A plastic track sprocket needs a metal centre to take torque from its shaft. Distances are along the shaft from the shoulder that this part is clamped against.
- Shaft: 30 mm in diameter, with a key 8 × 7 × 40 that stands 3 mm out of it.
- A spacer presses on the part's other end, at 47 mm.
- Sprocket: 20 mm thick, from 28 to 48 mm, centre bore 48.1. Six M8 bolts on a 70 mm circle pass through steel sleeves in it and come from the far side, through a clamp ring that must bear on those sleeves.
- Peak torque: 110 N·m, both ways.
- The track's guide lugs sweep in to a radius of 47 mm beside the sprocket.
- Wet and muddy; 200 a year.

The 47 mm between shoulder and spacer becomes one turned piece with three jobs along it: an 18 mm tail, a 10 mm flange and a 19 mm pilot.

The flange face lies at 28 mm, where the sprocket starts. At 88 mm in diameter it carries the bolt circle and still clears the guide lugs by 3 mm. Six M8 threads go through its full 10 mm. At peak each bolt sees 110 / 0.035 / 6 = 524 N.

The pilot is 48 mm in diameter and centres the sprocket. It ends 1 mm short of the sprocket's far face, so the clamp ring reaches the sleeves first.

The tail gives the key its length. With 32 mm of straight flank, 3 mm high, the pressure is 7,330 / 96 = 76 MPa, which free-cutting steel carries. Bore, pilot and flange face are turned in one chucking, so they run true. The keyway is broached right through.

The part in OpenSCAD (millimetres):

```openscad
// Sprocket hub.

$fn = 192;

LEAD_IN = 0.5;
SPROCKET_T = 20;
HUB_D = 48;
HUB_FLANGE_D = 88;
HUB_FLANGE_T = 10;
HUB_TAIL = 18;
HUB_BORE = 30;
HUB_BOLTS = 6;
HUB_BOLT_R = 35;
HUB_L = SPROCKET_T - 1 + HUB_FLANGE_T + HUB_TAIL;
KEY_W = 8;
KEY_RISE = 3.3;
eps = 0.01;


module hub_section() {
    bore = HUB_BORE / 2;
    boss = HUB_D / 2;
    rim = HUB_FLANGE_D / 2;
    c = LEAD_IN;
    face = HUB_TAIL + HUB_FLANGE_T;
    polygon([
        [bore + c, 0], [boss - c, 0], [boss, c], [boss, HUB_TAIL],
        [rim - c, HUB_TAIL], [rim, HUB_TAIL + c], [rim, face - c], [rim - c, face], [boss, face],
        [boss, HUB_L - c], [boss - c, HUB_L], [bore + c, HUB_L], [bore, HUB_L - c], [bore, c]
    ]);
}


module sprocket_hub() {
    difference() {
        rotate_extrude() hub_section();
        translate([0, -KEY_W / 2, -eps])
            cube([HUB_BORE / 2 + KEY_RISE, KEY_W, HUB_L + 2 * eps]);
        for (i = [0 : HUB_BOLTS - 1])
            rotate([0, 0, 30 + i * 360 / HUB_BOLTS])
                translate([HUB_BOLT_R, 0, HUB_TAIL - eps])
                    cylinder(d = 8, h = HUB_FLANGE_T + 2 * eps);  // tapped M8
    }
}


sprocket_hub();
```
